- What it does: carries a 0.2 kg sensor on top of a quadcopter, strapped down by the user.
- Datum: on the upper face, midway between the four rods, x to the nose.
- Sensor: footprint up to 100 x 60 mm, centred. Straps are 20 mm wide and go round it across the craft, at places the user picks.
- Supports: four M4 rods at x = ±80, y = ±40, with a nut above and below the plate.
- Aerial mast: stands at x = -92, just behind the plate's tail edge at x = -90, so that the aerial comes up past the edge into the mast's 5 mm bore. Its flat base reaches from x = -102 to x = -59, 20 mm wide. One M3 screw at x = -70 holds it. It must not swivel on that screw.
- Load: 2 N at rest. Every gram here costs flight time.
- Outdoors, dry. Quantity: 5 a year.

Two newtons ask for very little plate. At 2.5 mm thick, with 2 N in the middle of the 160 mm between rods and 94 mm of width left beside the slots, the stress is 80 / 98 = 0.8 MPa. It sags about 0.7 mm. I print it flat in PETG, solid, in ten layers.

Ten slots, 23 x 3 mm, take the 20 mm straps. They stand in two rows at y = ±40, five a side at 30 mm pitch, so three places for a strap lie over a 100 mm sensor. The outer pairs lie almost wholly beyond its ends. Their inner edges are 77 mm apart, outside the 60 mm sensor.

A single screw would let the mast turn. A printed pin 3 mm across and 1.5 mm high, 10 mm behind the screw, stops that without a second fastener. It points up from the plate, so the flat underside can lie on the bed. The mast's base has a hole for it, 3.4 mm across and 1.8 mm deep.

CAD program (OpenSCAD, mm):

```openscad
// Top deck.

$fn = 96;

M3_HOLE = 3.4;
M4_HOLE = 4.5;
EDGE_BREAK = 0.3;
DECK_TAIL = -90;
DECK_NOSE = 110;
DECK_WIDTH = 100;
NOSE_RADIUS = 25;
TAIL_RADIUS = 1;
TOP_T = 2.5;
ROD_X = 80;
ROD_Y = 40;
SLOT_LENGTH = 23;
SLOT_WIDTH = 3;
SLOT_PITCH = 30;
SLOT_COUNT = 5;
MAST_SCREW_X = -70;
MAST_PIN_X = -80;
MAST_PIN_D = 3;
MAST_PIN_H = 1.5;
eps = 0.01;

module outline() {
    hull()
        for (side = [-1, 1]) {
            translate([DECK_NOSE - NOSE_RADIUS, side * (DECK_WIDTH / 2 - NOSE_RADIUS)])
                circle(NOSE_RADIUS, $fn = 192);
            translate([DECK_TAIL + TAIL_RADIUS, side * (DECK_WIDTH / 2 - TAIL_RADIUS)])
                circle(TAIL_RADIUS);
        }
}

// A through hole with both rims chamfered; the upper face is at z = 0.
module rod_hole(r, thickness) {
    rim = r + EDGE_BREAK + eps;
    rotate_extrude()
        polygon([
            [0, -thickness - eps],
            [rim, -thickness - eps],
            [r, -thickness + EDGE_BREAK],
            [r, -EDGE_BREAK],
            [rim, eps],
            [0, eps]
        ]);
}

// The outline and rod holes; the upper face is at z = 0.
module deck_blank(thickness) {
    difference() {
        translate([0, 0, -thickness])
            linear_extrude(thickness)
                outline();
        for (x = [-ROD_X, ROD_X], y = [-ROD_Y, ROD_Y])
            translate([x, y, 0])
                rod_hole(M4_HOLE / 2, thickness);
    }
}

module mast_pin() {
    r = MAST_PIN_D / 2;
    rotate_extrude()
        polygon([
            [0, -TOP_T / 2],
            [r, -TOP_T / 2],
            [r, MAST_PIN_H - EDGE_BREAK],
            [r - EDGE_BREAK, MAST_PIN_H],
            [0, MAST_PIN_H]
        ]);
}

difference() {
    deck_blank(TOP_T);
    for (i = [0 : SLOT_COUNT - 1], y = [-ROD_Y, ROD_Y])
        translate([(i - (SLOT_COUNT - 1) / 2) * SLOT_PITCH, y, -TOP_T / 2])
            cube([SLOT_LENGTH, SLOT_WIDTH, TOP_T + 2 * eps], center = true);
    translate([MAST_SCREW_X, 0, -TOP_T - eps])
        cylinder(h = TOP_T + 2 * eps, d = M3_HOLE);
}
translate([MAST_PIN_X, 0, 0])
    mast_pin();  // keeps the mast from turning
```
